In a robot's forearm joint, a reducer turns a hub that also runs in a large bearing of its own. The bearing fixes the hub along the axis, so the gap between hub and reducer varies a little from one robot to the next. This part fills and centres it. Datum: the reducer's output face, x toward the hub.

- Reducer output: 76 mm across, with a recess 44 mm across and 4 deep; twelve M4 on 57, from 15°.
- The reducer's fast input sleeve, 35 mm across, ends at x 1.
- Hub: web face nominally at x 2, bore 44 mm from there to x 13.
- The M4 screws clamp hub and part to the reducer.
- Torque 39 N m, 98 peak.
- Dry, enclosed; 300 a year.

The gap must be matched at assembly, so the part's thickness has to be easy to correct. I turn it from C45 as a flat flange, 76 mm across and 2.5 mm thick, that is faced to suit the measured gap. Facing only takes metal off, and 2 mm is the nominal gap: a flange of 2 mm would be too thin for every gap above that. The extra 0.5 mm lies on the hub's side, and all of it comes off where the gap is nominal. Only that side is faced, since facing the other would lengthen the reducer's spigot, which has just 0.2 mm to spare. The edges of its rim and holes are then broken again.

A spigot on each side centres reducer and hub on each other. Both are 43.96 mm across, for 0.04 mm of play in the 44 mm bores. The one in the reducer is 3.8 mm long in a 4 mm recess, so the flange seats first. The other enters the hub by 7 mm at the nominal gap.

The 36.5 mm bore clears the fast input sleeve by 0.75 mm all round. Twelve 4.5 mm holes pass the clamping screws. Peak torque is 98 N m / 28.5 mm / 12 = 290 N at each, carried by friction. The part is blackened before it is faced; the faced side stays bare, which does no harm in a dry, enclosed joint.

CAD program (build123d, mm):

```python
"""Roll spacer. The brief's x runs along z here, and the reducer's output face, its x = 0, lies at z = 118."""

import math
from typing import NamedTuple
from build123d import *

X, Y, Z = Vector(1, 0, 0), Vector(0, 1, 0), Vector(0, 0, 1)
LEAD = 0.5  # chamfer on all turned outside edges, the spigots' lead-ins among them; the holes' edges are broken 0.3, which isn't drawn
PLAY = 0.04  # on the diameter of a spigot that is pushed in by hand
CLEAR = {3: 3.4, 4: 4.5, 5: 5.5, 6: 6.6, 8: 9, 10: 11, 12: 13.5}
DRILL_POINT = 140


def on(at, way):
    """The plane through at that looks along way."""
    return Plane(origin=at, z_dir=way, x_dir=Y if abs(way.X) > 0.99 else (X - way * way.X).normalized())


def ring(at, way, pcd, n, start=0):
    return [on(at, way).from_local_coords((pcd / 2 * math.cos(a), pcd / 2 * math.sin(a))) for a in (math.radians(start + 360 * k / n) for k in range(n))]


def corner_arcs(points):
    """For each corner (x, y) or (x, y, radius) of a closed outline: where its arc starts, passes and ends."""
    out = []
    for k, p in enumerate(points):
        here = Vector(p[0], p[1])
        if len(p) < 3 or not p[2]:
            out.append((here,))
            continue
        a, b = ((Vector(q[0], q[1]) - here).normalized() for q in (points[k - 1], points[(k + 1) % len(points)]))
        half = math.acos(a.dot(b)) / 2
        out.append((here + a * (p[2] / math.tan(half)), here + (a + b).normalized() * (p[2] / math.sin(half) - p[2]), here + b * (p[2] / math.tan(half))))
    return out


def outline(points):
    """A face from its corners, (x, y) or (x, y, radius)."""
    arcs, edges = corner_arcs(points), []
    for arc, after in zip(arcs, arcs[1:] + arcs[:1]):
        if len(arc) == 3:
            edges.append(Edge.make_three_point_arc(*arc))
        if (after[0] - arc[-1]).length > 1e-5:
            edges.append(Edge.make_line(arc[-1], after[0]))
    face = Face(Wire(edges))
    return face if face.normal_at().Z > 0 else -face


def spun(points, plane=Plane.XY):
    """The outline (radius, height) revolved about the plane's normal."""
    return plane * Solid.revolve(Plane.XZ * outline(points), 360, Axis.Z)


def broken(points, c=LEAD):
    """A turned outline, anticlockwise in (radius, height), with its outside corners chamfered; (r, z, c) gives one its own chamfer."""
    out = []
    for k, p in enumerate(points):
        here, size = Vector(p[0], p[1]), p[2] if len(p) > 2 else c
        a, b = ((Vector(q[0], q[1]) - here).normalized() for q in (points[k - 1], points[(k + 1) % len(points)]))
        cut = p[0] > 0 and size and b.cross(a).Z > 0.9
        out += [(round(q.X, 4), round(q.Y, 4)) for q in ((here + a * size, here + b * size) if cut else (here,))]
    return out


class Holes(NamedTuple):
    """Holes whose mouths lie at points and look along way."""
    way: Vector
    points: list
    d: float
    depth: float
    kind: str = "drill"  # drill, tap, ream or spot (flat-bottomed)
    pitch: float = 0
    above: float = 0  # metal that may stand over the mouth

    @property
    def core(self):
        return round(self.d - self.pitch + 0.01, 1) if self.kind == "tap" else round(self.d - 0.2, 1) if self.kind == "ream" else self.d

    @property
    def drilled(self):
        return self.depth + (3 * self.pitch if self.kind == "tap" else 2 if self.kind == "ream" else 0)

    @property
    def tip(self):
        return 0 if self.kind == "spot" else self.core / 2 / math.tan(math.radians(DRILL_POINT / 2))

    def solids(self):
        step = [(self.core / 2, -self.drilled), (self.core / 2, -self.depth)] if self.drilled > self.depth else []
        shape = [(0, -self.drilled - self.tip), *step, (self.d / 2, -self.depth), (self.d / 2, self.above + 0.01), (0, self.above + 0.01)]
        return [spun(shape, on(p, self.way)) for p in self.points]


def cleared(way, points, m, depth, above=0):
    return Holes(way, points, CLEAR[m], depth, above=above)


class Reducer(NamedTuple):
    """Reducer with its own output bearing; origin on the flange's seat, output along +z."""
    flange_d: float
    flange: tuple  # from, to
    body_d: float
    body: tuple
    pcd: float
    n: int
    screw: int
    out_d: float
    out: tuple
    out_pcd: float
    out_n: int
    out_screw: int
    thread: float  # depth of the output's threads
    bore: float
    ratio: float


ROLL_SW = Reducer(115, (0, 9), 90, (-27.5, 20), 102, 12, 4, 76, (2.3, 21), 57, 12, 4, 6, 36, 50)
RECESS = 4  # depth of the recess in the reducer's output


def output_ring(unit, at, way):
    return ring(at, way, unit.out_pcd, unit.out_n, 180 / unit.out_n)


CASE_FRONT = 114
ROLL_SEAT = 97


def slip(d):
    """Radius of a spigot that is pushed into a bore d; a large one has more play."""
    return (d - (PLAY if d < 95 else 2 * PLAY)) / 2


ROLL_BEARING = (100, 125, 13)
ROLL_FACE = ROLL_SEAT + ROLL_SW.out[1]
ROLL_PILOT = 44
ROLL_WEB, ROLL_CLAMP = ROLL_FACE + 2, CASE_FRONT + ROLL_BEARING[2]  # where the hub's web starts, and where it and the bearing end
ROLL_BLANK = ROLL_WEB + 0.5  # the flange's side toward the hub, before it is faced to suit the measured gap
ROLL_SPACER_LINE = broken([(18.25, ROLL_FACE - RECESS + 0.2), (slip(ROLL_PILOT), ROLL_FACE - RECESS + 0.2), (slip(ROLL_PILOT), ROLL_FACE), (ROLL_SW.out_d / 2, ROLL_FACE), (ROLL_SW.out_d / 2, ROLL_BLANK),
                           (slip(ROLL_PILOT), ROLL_BLANK), (slip(ROLL_PILOT), ROLL_CLAMP), (18.25, ROLL_CLAMP)])
ROLL_SPACER_CUTS = {"output screws": cleared(Z, output_ring(ROLL_SW, (0, 0, ROLL_BLANK), Z), ROLL_SW.out_screw, ROLL_BLANK + 1 - ROLL_FACE)}
points = ROLL_SPACER_LINE
features = ROLL_SPACER_CUTS

with BuildPart() as piece:
    with BuildSketch(Plane.XZ):
        Polygon(*points, align=None)
    revolve(axis=Axis.Z)
    for feature in (features or {}).values():
        add(feature.solids(), mode=Mode.SUBTRACT)

result = piece.part
```
